An angle sensor has to sit squarely over a magnet on the rear shaft of a 16 mm motor. This part holds the sensor's board there.

Measured from the motor's rear face, on its axis:
- a boss, 8 mm in diameter and 0.8 mm high, centres the part;
- two M1.6 threads, 3.6 mm deep, lie 5.8 mm to each side of the axis;
- the magnet, 6 mm in diameter, spins between 1.1 and 4.1 mm;
- the board is 1 mm thick, with holes over those threads, and its sensor hangs 0.9 mm below it. The sensor wants 1 mm of air to the magnet.

The motor and this part slide into a 16.3 mm bore. The part must not disturb the magnet's field. It carries only the board's weight and the tug of four thin leads. Quantity: 1,000 a year.

A plain ring does the whole job. Aluminium is not magnetic, so it leaves the field alone, and 6061-T6 turns cleanly.

The height follows from the stack: magnet top at 4.1 mm, 1 mm of air and 0.9 mm of sensor make 6.0 mm. Both faces are turned, so the board sits parallel to the motor.

The bore is 8.05 mm. It centres on the boss with 0.05 mm of play and clears the magnet by 1 mm all round. Straight through, it also gives the sensor its room.

The outside is 15.6 mm, inside the motor's own outline, so the ring never touches the housing's bore. Two 1.8 mm holes are drilled in a jig. They leave about 0.9 mm to the bore and 1.1 mm to the outside. M1.6 x 10 screws pass board and ring together and enter the motor by 3 mm, so the ring needs no threads.

The model, in FreeCAD:

```python
"""Encoder mount."""

import FreeCAD as App
import Part
from FreeCAD import Vector

LEAD_IN = 0.3
CLEARANCE = {1.6: 1.8, 2: 2.2, 2.5: 2.9}
REAR_BOSS_D = 8
MOUNT_D, MOUNT_BORE, MOUNT_H = 15.6, REAR_BOSS_D + 0.05, 6  # leaves 1 mm from magnet to sensor
ENCODER_SCREW = 1.6
ENCODER_SCREWS = [(-5.8, 0), (5.8, 0)]


def ring(bore, outside, height, edge=0):
    part = Part.makeCylinder(outside / 2, height)
    part = part.cut(Part.makeCylinder(bore / 2, height + 2, Vector(0, 0, -1)))
    if edge:
        part = part.makeChamfer(edge, [e for e in part.Edges if isinstance(e.Curve, Part.Circle)])
    return part


mount = ring(MOUNT_BORE, MOUNT_D, MOUNT_H, LEAD_IN)
for x, y in ENCODER_SCREWS:
    mount = mount.cut(Part.makeCylinder(CLEARANCE[ENCODER_SCREW] / 2, MOUNT_H + 2, Vector(x, y, -1)))

result = mount
Part.show(result)
```
